The mains fuses of a rack-mounted controller are changed through an opening in its floor. This part closes that opening. Measure from the opening's centre on the underside: x along the case, y across, z up, in mm.

- The opening is 40 (x) × 50 (y).
- A steel seat lies across it at z 1.5, with a window of 32 × 28 and two M3 threads at y ±20.
- The part and its screw heads may not stand below the underside.
- The screws are M3 × 6 with a 90° countersunk, undercut head, 5.6 across and 1.1 high. An ordinary M3 countersunk head is too high for this sheet.
- An insulating film, 30 × 26, is stuck to the inner face and lies within the window.
- The part can be touched, and live fuses are above it: earth bond to the seat 0.1 ohm at most, and no gap that admits a finger.
- Users remove it by hand with an ordinary screwdriver. It carries only its own weight.
- Room air to 40 °C.
- 1,500 a year.

A flat plate is enough here, since the seat behind it takes the screws and sets its height. At 1.5 mm thick it fills the depth from seat to underside and ends flush.

The outline is 39 × 49 mm, which leaves 0.5 mm all round: it drops in easily, and no finger passes. It overlaps the seat by 10.5 mm at each end and 3.5 mm along each side.

Two 3.4 mm holes, 40 mm apart, are countersunk to 5.6 mm so that the M3 heads sink into the sheet. From the edge of each countersink to the end of the plate, 1.7 mm of metal remains.

The material is galvanised steel. Its bare zinc face is clamped against the steel seat, which earths the plate without a wire. It is punched and countersunk, then tumbled, because users handle its edges at every fuse change. The plate is symmetrical, so it also fits when turned end for end.

CAD program (CadQuery, mm):

```python
"""Fuse hatch."""

import cadquery as cq

SHEET = 1.5
M3_CLEAR = 3.4
M3_SINK = 5.6
HATCH = (40, 50)
HATCH_PITCH = 40

hatch = (
    cq.Workplane("XY")
    .box(HATCH[0] - 1, HATCH[1] - 1, SHEET, centered=(True, True, False))
    .faces("<Z")
    .workplane(origin=(0, 0, 0))
    .pushPoints([(0, -HATCH_PITCH / 2), (0, HATCH_PITCH / 2)])
    .cskHole(M3_CLEAR, M3_SINK, 90)
)

result = hatch
```
